You are designing the inner conductor of an adjustable coaxial stub in a 300 W, 2.45 GHz tuner.

Z0 is its seat, a flat 4.5 mm wide on a 6 mm copper rod, with an M3 thread 5 mm deep below. The outer bore is 14 mm and the line should be about 50 ohm. A threaded short moves along the part, and its spring contact, made for a 6 mm rod and 5.4 mm inside when free, touches it anywhere from Z11 to Z39. The short's bore is 6.3 mm. The short and a lock ring go on over the free end after this part is fitted, and they come off the same way. The bore's open end is at Z46 and the cover is 11.5 mm above that. The part must go in and be tightened from that end, and contact at the seat has to stay firm. Quantity: 150 a year.

The spring contact asks for a smooth 6 mm rod, which also gives 51 ohm in the 14 mm bore. I turn it from C360 brass, which threads cleanly, and plate it with silver.

Current crosses at the seat, so the shoulder must pull down hard on the flat. The M3 tip is 5 mm long, and its first 1.5 mm is relieved to 2.3 mm, so the thread can't bind before the shoulder lands. The relief is the weakest section, so the part is tightened gently.

At the free end the last 3 mm are a 4 mm hexagon for a small socket. Across its corners it measures 4.6 mm, so the short's 6.3 mm bore and the spring, 5.4 mm inside when free, both pass over it. The corners of a 5 mm hexagon would be 0.4 mm wider than the free spring and a square edge on the rod 0.6 mm wider, so both could catch and spoil its coils as the short is screwed on. The rod therefore ends in a cone, from 6 mm at Z42 to 5 mm at Z43, which spreads the spring as it comes on. The cone starts beyond the contact's highest place at Z39, and the contact always runs on the full 6 mm. The end is level with the bore's mouth at Z46.

CAD program (OpenSCAD, mm):

```openscad
// Tuning stub.

$fn = 96;

EDGE = 0.3;
TUNER_TOP = 48;
ROD_D = 6;
FLAT_H = 2;
STUB_L = TUNER_TOP - FLAT_H;
STUB_TIP = 5;
STUB_TIP_D = 3;
STUB_RELIEF_D = 2.3;
STUB_RELIEF_L = 1.5;
STUB_HEX = 4;    // its corners pass inside the free spring contact
STUB_HEX_L = 3;
CONE_D = 5;      // the cone spreads the spring contact onto the rod
CONE_L = 1;
eps = 0.01;

// The round body: chamfered tip, relief, rod and cone.
module rod() {
    rotate_extrude()
        polygon([
            [0, -STUB_TIP],
            [STUB_TIP_D / 2 - EDGE, -STUB_TIP],
            [STUB_TIP_D / 2, -STUB_TIP + EDGE],
            [STUB_TIP_D / 2, -STUB_RELIEF_L],
            [STUB_RELIEF_D / 2, -STUB_RELIEF_L],
            [STUB_RELIEF_D / 2, 0],
            [ROD_D / 2, 0],
            [ROD_D / 2, STUB_L - STUB_HEX_L - CONE_L],
            [CONE_D / 2, STUB_L - STUB_HEX_L],
            [0, STUB_L - STUB_HEX_L]
        ]);
}

// A hexagonal prism along z, sized across its flats.
module hexagon(flats, start, end) {
    translate([0, 0, start])
        cylinder(r = flats / 2 / cos(30), h = end - start, $fn = 6);
}

union() {
    rod();
    hexagon(STUB_HEX, STUB_L - STUB_HEX_L - eps, STUB_L);
}
```
